Round the top of a robot's thin steel shell runs a groove, and this part is its floor. The shell is a closed wall 1.5 mm thick, 770 x 572 mm outside with 80 mm corners, and the part must end level with its top edge. On the part stands a second closed wall, also 1.5 mm thick, 754 x 556 mm outside with 72 mm corners and 21.5 mm high, which carries only small lights. Both walls are centred on each other and are joined to the part for good. When the shell is lowered over the finished frame, the frame's posts pass inside and reach to 22 mm from the shell's outer face. The groove is seen and is painted with the shell. The yearly need is 200.

Two concentric walls have to be joined by a level floor, and the load is only the inner wall with its lights. A flat ring of 1.5 mm DC01 does it, laser-cut in one piece without a bend, and of the same thickness as both walls, which suits the small welds.

Its outside is 766.6 x 568.6 mm with 78.3 mm corners, 0.2 mm inside the shell's inner face all round, so it drops into the shell and still holds the rolled wall close to its outline. At the shell's full inner size, 767 x 569 mm with 78.5 mm corners, it would have no play, and a ring cut slightly large or a wall rolled slightly small would not go together. The welds bridge the gap. The ring is 9.3 mm wide. Its inner edge lies 1.5 mm inside the second wall, which leaves a land for the weld on the hidden side. That edge is 11 mm from the shell's outer face and so stays 11 mm clear of the posts that pass. Paint comes after welding.

CAD program (OpenSCAD, mm):

```openscad
// Ledge.

$fn = 360;

LENGTH = 770;
WIDTH = 572;
CORNER = 80;
SHEET = 1.5;
LEDGE_W = 11;  // from the shell's outer face to the ring's inner edge
LEDGE_PLAY = 0.2;  // all round, so that the ring drops into the rolled shell

eps = 0.01;

// The body's outline from above, moved in by inset.
module plan(inset) {
    offset(r = CORNER - inset)
        square([LENGTH - 2 * CORNER, WIDTH - 2 * CORNER], center = true);
}

// A band t wide along the body's outline.
module hoop(inset, t) {
    difference() {
        plan(inset);
        plan(inset + t);
    }
}

linear_extrude(height = SHEET)
    hoop(SHEET + LEDGE_PLAY, LEDGE_W - SHEET - LEDGE_PLAY);
```
